This piece closes a shallow or deep four-sided wooden frame, and the same piece serves as the floor of an instrument box and as the top of its lid, so 200 are needed a year. The frame measures 340 x 78 mm outside and 312 x 65 mm inside, centred on the same point, with long sides 6.5 mm thick whose grain runs lengthwise and ends 14 mm thick whose grain runs across the box; the piece must finish flush with the outside and find its own place on the frame. As a floor it carries a 2.5 kg instrument, taken as 75 N with a jerk when the box is lifted, and as a lid top its long back edge takes 125 N when someone leans on the open lid, in classrooms that are dry in winter and damp in summer.

One shape for both places means one saw and router set-up for all 200. I use 9 mm planed oak with its grain lengthwise, so it moves with the long sides. Only at the two ends does the glue cross the grain, over the width of the box; I accept that.

A 2 mm rebate leaves a 7 mm lip that sits on the frame and a raised field of 311.2 x 64.2 mm that enters it. The field has 0.4 mm of room on every side: enough to drop in, close enough to centre the piece.

The glue is on the lip. Along the long sides alone it covers about 2 x 312 x 5.7 = 3,550 mm², so 75 N gives 0.02 N/mm², and screws aren't needed.

A 0.8 mm bevel round the lip's upper edge turns the joint into a deliberate line, which hides a slight mismatch. Tinted varnish finishes it.

The part in OpenSCAD (millimetres):

```openscad
// Panel. The floor, and the top of the lid: the raised field enters between walls and ends.

$fn = 96;

LENGTH = 340;
WIDTH = 78;
WALL_T = 6.5;
END_T = 14;
PANEL_T = 9;
REBATE = 2;  // depth of the rebate round the panel
FIT = 0.4;  // room round a panel's raised field; the glue is on its lip
SEAM = 0.8;  // bevel that marks the seam between wall and panel
LIP = PANEL_T - REBATE;
FIELD_L = LENGTH - 2 * (END_T + FIT);
FIELD_W = WIDTH - 2 * (WALL_T + FIT);

eps = 0.01;

module block(length, width, height) {
    translate([-length / 2, -width / 2, 0])
        cube([length, width, height]);
}

module panel() {
    hull() {
        block(LENGTH, WIDTH, LIP - SEAM);
        block(LENGTH - 2 * SEAM, WIDTH - 2 * SEAM, LIP);
    }
}

module field() {
    translate([0, 0, LIP - eps])
        block(FIELD_L, FIELD_W, REBATE + eps);
}

union() {
    panel();
    field();
}
```
